- Holds an electrical socket just below a hole in a robot's roof, so that the conveyor's lead can be plugged in from above.
- Datum: top of the base plate, on the socket's axis.
- Base plate: two M4 countersunk screws come up from below at ±7 mm along x.
- Socket: M12 body with a 0.7 mm deep flat. Its shoulder bears upward at 69 mm, and its nut, 3 mm thick, goes on from above.
- Roof: underside at 77 mm, with a 14 mm hole round the socket. The nut must stay below it.
- The socket's lead leaves downward and needs a free way out toward +x.
- Pushing the plug in takes up to 50 N.
- Indoors; 1,000 a year.

Two level faces, 69 mm apart and joined at one side, make a C. That is a strip with two bends, so I laser-cut it from 2.5 mm S355 and fold it. Its ends along x stay open, so the lead gets out toward +x.

The strip is 28 mm wide, with its upright 15 mm from the socket's axis. A 50 N push bends the upright with 750 N mm; 28 x 2.5²/6 = 29 mm³ takes that at 26 MPa.

The upper hole is 12.2 mm with a flat, which keeps the socket from turning while its nut is tightened. The nut ends at 74.5 mm, 2.5 mm under the roof. The foot has two 5.4 mm holes for self-clinching M4 nuts, so the screws are driven from below and nobody has to hold a spanner inside the C.

The part in CadQuery (millimetres):

```python
"""Socket bracket. Holds the conveyor's socket under its hole in the roof. Origin on the base plate, under the socket."""

import cadquery as cq

BASE_Z = 66
BASE_T = 4
DECK = BASE_Z + BASE_T
THICK = 2.5
CLINCH_HOLE = 5.4
JACK_D = 12
JACK_Z = 139
JACK_W, JACK_BACK, JACK_NOSE, JACK_SCREW_PITCH = 28, 15, 12, 14  # its bracket
BOTH = (1, -1)

JACK_HOLES = [(side * JACK_SCREW_PITCH / 2, 0) for side in BOTH]


def keyed_section(diameter):
    """Of a connector, with the flat that keeps it from turning."""
    return (
        cq.Sketch()
        .circle(diameter / 2)
        .push([(0, diameter / 2 - 0.7 + 1)])
        .rect(diameter, 2, mode="s")
    )


top = JACK_Z - DECK + THICK / 2
back = -JACK_BACK - THICK / 2
height = top + THICK / 2

bracket = (
    cq.Workplane("YZ")
    .polyline([
        (JACK_NOSE, 0),
        (back, 0),
        (back, height),
        (JACK_NOSE, height),
        (JACK_NOSE, height - THICK),
        (back + THICK, height - THICK),
        (back + THICK, THICK),
        (JACK_NOSE, THICK),
    ])
    .close()
    .extrude(JACK_W / 2, both=True)
)
# bends, inside then outside
bracket = bracket.edges("|X").edges(">>Y[1]").fillet(THICK)
bracket = bracket.edges("|X").edges("<Y").fillet(2 * THICK)
# corners of the two free ends
bracket = bracket.edges("|Z").edges(">Y").fillet(3)

socket_hole = (
    cq.Workplane("XY", origin=(0, 0, top))
    .placeSketch(keyed_section(JACK_D + 0.2))
    .extrude(THICK, both=True)
)
clinch_holes = cq.Workplane("XY").pushPoints(JACK_HOLES).circle(CLINCH_HOLE / 2).extrude(THICK)

result = bracket.cut(socket_hole).cut(clinch_holes)
```
